Twenty-five times a year a tool holder needs this wedge, which sets its cutting height to microns. It slides ±5 mm on a steel slope of 1 in 20 that rises forward, and carries a level steel face 10 mm above the slope's middle, pressed down with up to 2 kN, in a pocket 78 × 54 mm with 12 mm corners. From that middle, two upright Ø8 guide screws stand at (20, 16) and (−20, −16) and must also stop the travel; an M5 adjusting screw runs along the slope, 5 mm above it, its end 4 mm behind the middle, and its head is trapped in a cradle 16 wide and 8 high that begins 25 mm behind the middle.

One turn of the screw moves the wedge 0.8 mm and lifts the load 0.04 mm. At 1 in 20 the wedge can't creep back under load. Phosphor bronze slides well on steel, and both faces are ground because their flatness goes straight into the cutting height.

The body is 64 × 50 mm, which leaves 2 mm at each end of the travel. A fork 19 mm wide straddles the cradle and still clears it at the rear stop, by 1 mm at the fork's end and by 0.5 mm in its rounded corners. Between the fork and a window of 18 × 12 mm lie 13 mm of thread. The screw's end runs out into the window, and at least 10 mm stay engaged.

Two slots, 8.1 wide and 18 long, guide the wedge on the Ø8 screws, and their ends are the stops. Top, outline and slots are milled in one setting, the underside and thread on a sine plate.

CAD program (CadQuery, mm):

```python
"""Height wedge. Its slots' ends stop it on the guide screws"""

import math
import cadquery as cq

CEILING = 43
SWIVEL_TOP = 33
SLOPE = math.atan(1 / 20)
WEDGE_L, WEDGE_W, WEDGE_R, WEDGE_TRAVEL = 64, 50, 11, 5  # each way
WEDGE_T = CEILING - SWIVEL_TOP
FORK_W, FORK_END, FORK_R = 19, -19, 3
WEDGE_WINDOW_X, WEDGE_WINDOW_L, WEDGE_WINDOW_W = 3, 18, 12
HEIGHT_M = 5
HEIGHT_Z = 5
TIES = [(20, 16), (-20, -16)]  # the two guide screws: shoulder screws, ISO 7379
TIE_D = 8
TIE_SLOT_W = TIE_D + 0.1
TIE_SLOT_L = 2 * WEDGE_TRAVEL * math.cos(SLOPE) + TIE_D
INCLINE = cq.Plane(
    origin=(0, 0, 0),
    xDir=(math.cos(SLOPE), 0, math.sin(SLOPE)),
    normal=(-math.sin(SLOPE), 0, math.cos(SLOPE)),
)  # the steel slope, on top of the swivel, that the wedge slides on; it rises forward

rise = WEDGE_L / 2 * math.tan(SLOPE)
fork = (
    cq.Workplane("XY")
    .box(WEDGE_L, FORK_W, 4 * WEDGE_T)
    .edges("|Z")
    .fillet(FORK_R)
    .translate((FORK_END - WEDGE_L / 2, 0, 0))
)
window = (
    cq.Workplane("XY")
    .box(WEDGE_WINDOW_L, WEDGE_WINDOW_W, 4 * WEDGE_T)
    .edges("|Z")
    .fillet(FORK_R)
    .translate((WEDGE_WINDOW_X, 0, 0))
)
tie_slots = (
    cq.Workplane("XY")
    .pushPoints(TIES)
    .slot2D(TIE_SLOT_L, TIE_SLOT_W)
    .extrude(2 * WEDGE_T, both=True)
)
height_hole = (
    cq.Workplane(
        cq.Plane(
            origin=INCLINE.toWorldCoords((WEDGE_WINDOW_X, 0, HEIGHT_Z)),
            xDir=(0, 1, 0),
            normal=INCLINE.xDir,
        )
    )
    .circle(HEIGHT_M / 2)
    .extrude(-WEDGE_L)
)

wedge = (
    cq.Workplane("XZ")
    .polyline(
        [
            (-WEDGE_L / 2, -rise),
            (WEDGE_L / 2, rise),
            (WEDGE_L / 2, WEDGE_T),
            (-WEDGE_L / 2, WEDGE_T),
        ]
    )
    .close()
    .extrude(WEDGE_W / 2, both=True)
    .edges("|Z")
    .fillet(WEDGE_R)
    .cut(fork)
    .cut(window)
    .cut(tie_slots)
    .cut(height_hole)
)

result = wedge
```
